Inside a swivel housing, something must keep two bearings' inner rings apart while a screw clamps them.

- Bearings: 25 mm bore, inner ring 30.5 mm outside, 9 mm wide, outer faces 100 mm apart, seals set back 0.3 mm from the rings' faces.
- Housing bore between them: 36 mm.
- Stem: 25 mm, with a 0.5 mm chamfer, pushed up through bearings and spacer last, when nobody can see or reach inside.
- Clamping force: about 7.5 kN.
- The spacer turns with the stem and must touch neither housing nor outer rings.
- 60 pieces a year.

The length follows from the bearings: 100 − 2 × 9 = 82 mm. The harder point is blind assembly, because a loose sleeve could sag sideways and block the stem.

So the spacer has a thick middle, 34 mm across and 32 mm long. In the 36 mm housing it can lie at most 1 mm off centre. Its 26 mm bore and the 0.5 mm chamfers on bore and stem then let the stem find its way and lift the spacer clear of the housing.

Towards the ends it steps down to 31 mm. The end chamfers bring the contact face to between 27 and 30 mm. The play on the stem can leave it 0.5 mm off centre, and it then stands 0.25 mm past the inner ring's edge, but only over the set-back seal, so it touches neither seal nor outer ring. On that face 7.5 kN makes 56 MPa, easy for S355. It is turned from thick tube, which saves drilling.

The part in FreeCAD (millimetres):

```python
"""Tip spacer."""

import FreeCAD as App
import Part
from FreeCAD import Vector

LEAD = 0.5  # chamfer on the edges of the ends and of the thick middle
LINK_H = 100
BARREL_BORE = 36
STEM_D = 25
TIP_BEARING_W = 9
SPACER_D, SPACER_NECK_L, SPACER_WALL, SPACER_PLAY = BARREL_BORE - 2, 25, 2.5, 1  # the thick middle lines the spacer up for the stem, which then keeps it off the housing

length = LINK_H - 2 * TIP_BEARING_W
pin = STEM_D

bore_r = (pin + SPACER_PLAY) / 2
neck_r = bore_r + SPACER_WALL
middle_r = SPACER_D / 2
end_z = length / 2
middle_z = end_z - SPACER_NECK_L

# half section (radius, height), up the bore and down the outside
section = [
    (bore_r, -end_z + LEAD),
    (bore_r, end_z - LEAD),
    (bore_r + LEAD, end_z),
    (neck_r - LEAD, end_z),
    (neck_r, end_z - LEAD),
    (neck_r, middle_z),
    (middle_r - LEAD, middle_z),
    (middle_r, middle_z - LEAD),
    (middle_r, -middle_z + LEAD),
    (middle_r - LEAD, -middle_z),
    (neck_r, -middle_z),
    (neck_r, -end_z + LEAD),
    (neck_r - LEAD, -end_z),
    (bore_r + LEAD, -end_z),
]
points = [Vector(r, 0, z) for r, z in section]
profile = Part.Face(Part.makePolygon(points + [points[0]]))
tube = profile.revolve(Vector(0, 0, 0), Vector(0, 0, 1), 360)

result = tube
Part.show(result)
```
